Please design the support for a contest light bar at the rear of a robot. Two stand side by side under each bar; the yearly need is four.

Datum: the deck's top face, at the front one of two 3.4 mm deck holes that lie 14 mm apart, front to rear. The deck is 4 mm thick and reachable from below.
- The bar's underside is tilted 45°, facing down and forward. Its middle lies 26 mm behind the datum and 92 mm above it.
- There the bar has two M3 threads, 9 mm either side of its middle along the slope, 6 mm deep.
- A lead may be tied to the post.

Each post carries 143 g. Wall bumps may reach ten times its weight, 14 N, from any side. Indoors. At one of the two posts a neighbour stands 11 mm from the line of the deck holes, towards the robot's middle.

Four pieces a year with a sloping seat suit sintered nylon: no tool, and the 45° face comes for free. A bent sheet bracket would need two folds and nuts under the deck.

The post is a 5 mm web between two pads. A 12 mm high foot takes two tapping screws from below in 2.3 mm pilot holes, 11 mm deep. The top pad is 4 mm thick, with two 3.4 mm holes for screws into the bar. Both pads are 16 mm wide and stand out to one side of the web, which leaves room for a driver on the bar's screws.

The web leans back to bring the seat over its place and is about 25 mm deep throughout. A sideways knock of 14 N, some 88 mm above the foot, bends it with 14 x 88 / 108 mm³ = 11 MPa, about a quarter of what PA12 bears. A tie goes round the plain web.

The model, in CadQuery:

```python
"""Light bar post. x runs to the rear and z up; the datum, the deck's top face at the front hole, is at (196, 0, 180). The neighbour stands at y = 11."""

import math
import cadquery as cq

CLEAR = {3: 3.4, 4: 4.5, 5: 5.5, 6: 6.6}
TAPPING_PILOT = 2.3
UPPER_Z, UPPER_T = 176, 4
DECK_TOP = UPPER_Z + UPPER_T
LIGHT_AT = (222, 272)
LIGHT_TILT = 45
LIGHT_POST_FEET = (196, 210)

tilt = math.radians(LIGHT_TILT)
LIGHT_SEAT = cq.Plane(
    origin=(LIGHT_AT[0], 0, LIGHT_AT[1]),
    xDir=(math.cos(tilt), 0, -math.sin(tilt)),
    normal=(math.sin(tilt), 0, math.cos(tilt)),
)

x0, x1 = LIGHT_POST_FEET[0] - 6, LIGHT_POST_FEET[1] + 6
top = [(p.x, p.z) for p in (LIGHT_SEAT.toWorldCoords((s, 0, -2)) for s in (15, -15))]

web = (
    cq.Workplane("XZ", origin=(0, 10, 0))
    .polyline([(x0, DECK_TOP), (x1, DECK_TOP), *top])
    .close()
    .extrude(5)
)

foot = (
    cq.Workplane("XY", origin=(0, 0, DECK_TOP))
    .moveTo((x0 + x1) / 2, 2)
    .rect(x1 - x0, 16)
    .extrude(12)
)

seat = (
    cq.Workplane(LIGHT_SEAT)
    .moveTo(0, 2)
    .rect(32, 16)
    .extrude(-4)
)

seat_holes = (
    cq.Workplane(LIGHT_SEAT)
    .pushPoints([(x, 0) for x in (-9, 9)])
    .circle(CLEAR[3] / 2)
    .extrude(-4)
)

foot_holes = (
    cq.Workplane("XY", origin=(0, 0, DECK_TOP))
    .pushPoints([(x, 0) for x in LIGHT_POST_FEET])
    .circle(TAPPING_PILOT / 2)
    .extrude(11)
)

result = web.union(foot).union(seat).cut(seat_holes).cut(foot_holes)
```
